A generator's stator has to stand still inside a magnet drum that spins with the crankshaft, with only 0.5 mm of air between them. This piece holds it. Datum is the crank axis on top of the engine's 5 mm mounting plate, z up. The stator has a 40.04 mm bore, spans z 13 to 41, and has six 15 mm holes on a 62 mm circle. In the crankcase below are M5 threads at (±16, ±27) mm, and two 4 mm dowels rise to z 5 at (0, ±30). The plate has a 30 mm hole in the middle. The 17 mm shaft turns inside, and the drum's hub starts at z 42. Torque peaks at 17 N m. The place is hot and shakes. 100 a year.

With 0.5 mm of air all round, centring comes first. The screws can't do it, so the two dowels do, in holes reamed to 4.03 mm through the flange.

Everything else is round, so I turn it from 6061 bar. The flange is 74 mm across and 5 mm thick. Above it a 45 mm column lifts the stator to z 13 and gives it a shoulder. The seat is 39.96 mm, which leaves 0.08 mm for epoxy. Over 27 mm of length, 17 N m shear that glue with only 0.25 MPa.

The four screws lie under the stator's own holes, so a key still reaches them once the stator is bonded on. The bore of 22 mm leaves 2.5 mm round the shaft, and the top ends at z 40.5, 1.5 mm under the drum's hub. A short spigot enters the plate's hole with play.

The part in CadQuery (millimetres):

```python
"""Stator carrier. Here z counts from the middle of the crankshaft: the top of the mounting plate lies at z 57."""

import cadquery as cq

CASE_H = 52
MOUNT_SCREWS, CARRIER_DOWELS = [(x, y) for x in (-16, 16) for y in (-27, 27)], [(0, -30), (0, 30)]     # the screws lie under the stator's holes
ENGINE_PLATE_T = 5
PLATE_TOP = CASE_H + ENGINE_PLATE_T
GEN_STACK = (70, 98)
CLEAR = {3: 3.4, 4: 4.5, 5: 5.5, 6: 6.6, 8: 8.5}

STATOR_CARRIER = [(11, PLATE_TOP - 4), (14.1, PLATE_TOP - 4), (14.6, PLATE_TOP - 3.5), (14.6, PLATE_TOP), (37, PLATE_TOP), (37, PLATE_TOP + 5), (22.5, PLATE_TOP + 5), (22.5, GEN_STACK[0]), (19.98, GEN_STACK[0]),
                  (19.98, GEN_STACK[1] - 1), (19.5, GEN_STACK[1] - 0.5), (11, GEN_STACK[1] - 0.5)]

result = (
    cq.Workplane("XZ")
    .polyline(STATOR_CARRIER).close()
    .revolve(360, (0, 0, 0), (0, 1, 0))
    .copyWorkplane(cq.Workplane("XY", origin=(0, 0, PLATE_TOP)))
    .pushPoints(MOUNT_SCREWS).circle(CLEAR[5] / 2).cutBlind(5)
    .copyWorkplane(cq.Workplane("XY", origin=(0, 0, PLATE_TOP)))
    .pushPoints(CARRIER_DOWELS).circle(4.03 / 2).cutBlind(5)                                   # two dowels centre it on the crankcase
)
```
